Four of these fill gaps between flat, rigid metal and heat sources in a server card, so 400,000 are needed a year. Each gap closes to 1.5 mm when the card is screwed together, and the part must take up height errors of a few tenths without pressing hard. In the harder of the two positions it lies on a row of eight chips, each 6 mm across the row and 5 mm along it, at 9 mm pitch. The row gives off 16 W. Measured from the row's centre line, taller components begin 5 mm away on one side; along the row there is room for 80 mm. The chips may run 30 K hotter than the metal above them.

A soft, ceramic-filled silicone sheet of 5 W/mK follows uneven chip heights and clings without glue. It is cut on a steel-rule die, so the shape is a plain rectangle with 0.5 mm corners.

The sheet is 2 mm thick and squeezed to 1.5 mm, a quarter of its height. An error of 0.2 mm either way still leaves it squeezed by 15 to 35%.

The chip row is 7 × 9 + 5 = 68 mm long; a 70 mm pad covers it with 1 mm over at each end. The width is 5 mm. Squeezed, the pad bulges to between 6 and 7 mm, still clear of the components 5 mm from the centre line.

Heat passes through 8 × 5 × 5 = 200 mm² of chip: 16 × 0.0015 / (5 × 0.0002) = 24 K, inside the 30 K allowed.

The model, in CadQuery:

```python
"""Thermal pad."""

import cadquery as cq

PAD_W = 5
PAD_L = 70
PAD_T = 2

result = (
    cq.Workplane("XY")
    .box(PAD_W, PAD_L, PAD_T, centered=(True, True, False))
    .edges("|Z")
    .fillet(0.5)
)
```
